- One piece, used on the left and on the right, 600 a year. It supports one edge of a metal sheet in a laser cutter and carries the bar that clamps it.
- Datum: centre of the table's opening, x across, y rearward. The opening is x ±112, y ±162 mm.
- Table threads: M5 at y ±170, x ±33 to ±133 in steps of 20.
- Clamp bar: 36 x 320 mm, flush with the jaw's inner edge, with four M4 screws 21 mm from that edge at y ±33 and ±99. It grips the outer 16 mm of the sheet.
- Sheet stop: a 4 x 10 mm pin, 8 mm from the inner edge at y 157, at most 5 mm proud.
- Any sheet width from 50 to 230 mm.
- Room: x ±155.
- Load: 500 N at mid-length, with the jaw bridging the opening. Spatter.

Set for a narrow sheet, the jaw is a bridge 324 mm long, and that sizes it. A strip 40 x 6 mm has a section modulus of 240 mm³, so 500 N in the middle gives 169 MPa (500 x 324 / 4 / 240). S235 yields at 235. I cut it from levelled plate, because the sheet takes its height from this face.

At 380 mm long it rests 28 mm on the table at each end. Two slots let it slide 10 mm. That is only half the pitch of the threads, but the two jaws can stand one step apart, so together they reach every width from 40 to 256 mm.

Turned round for the other side, the jaw's rear end becomes its front. I therefore ream a pin hole at both ends, 0.02 mm under size for a press fit, and only the rear one is used. The pin then stands 4 mm proud. The bar's M4 threads go right through.

The model, in OpenSCAD:

```openscad
// Lower jaw. Bridges the table's opening under one edge of the sheet, and carries the clamp bar; the table's rows of threads and the jaw's slots set it to the sheet's width.
// Drawn as the right jaw, about the middle of its inner edge: x outward, y rearward, z = 0 on its top face.

$fn = 96;

CLEARANCE = 5.5;  // for the M5 jaw screws
TABLE_HALF = 190;
JAW_W = 40;
JAW_T = 6;
JAW_R = 4;
JAW_SLOT = [21, 31];  // the ends of its slots
JAW_SCREW_Y = 170;
STOP_PIN = 4;
STOP_PIN_AT = [8, 157];
THUMB_PITCH = 66;
DOWEL_PRESS = 0.02;  // a pressed pin's hole is reamed this much under
BAR_SCREW = 4;
BAR_SCREW_X = 21;
BAR_SCREW_COUNT = 4;

module outline() {
    offset(r = JAW_R) offset(delta = -JAW_R)
        translate([0, -TABLE_HALF]) square([JAW_W, 2 * TABLE_HALF]);
}

module slot() {
    hull()
        for (x = JAW_SLOT)
            translate([x, 0]) circle(d = CLEARANCE);
}

translate([0, 0, -JAW_T])
linear_extrude(JAW_T)
difference() {
    outline();

    for (side = [-1, 1]) {
        translate([0, side * JAW_SCREW_Y]) slot();

        // the rear one takes the sheet's stop
        translate([STOP_PIN_AT[0], side * STOP_PIN_AT[1]])
            circle(d = STOP_PIN - DOWEL_PRESS);
    }

    // tapped holes for the clamp bar's screws
    for (k = [0 : BAR_SCREW_COUNT - 1])
        translate([BAR_SCREW_X, (k - (BAR_SCREW_COUNT - 1) / 2) * THUMB_PITCH])
            circle(d = BAR_SCREW);
}
```
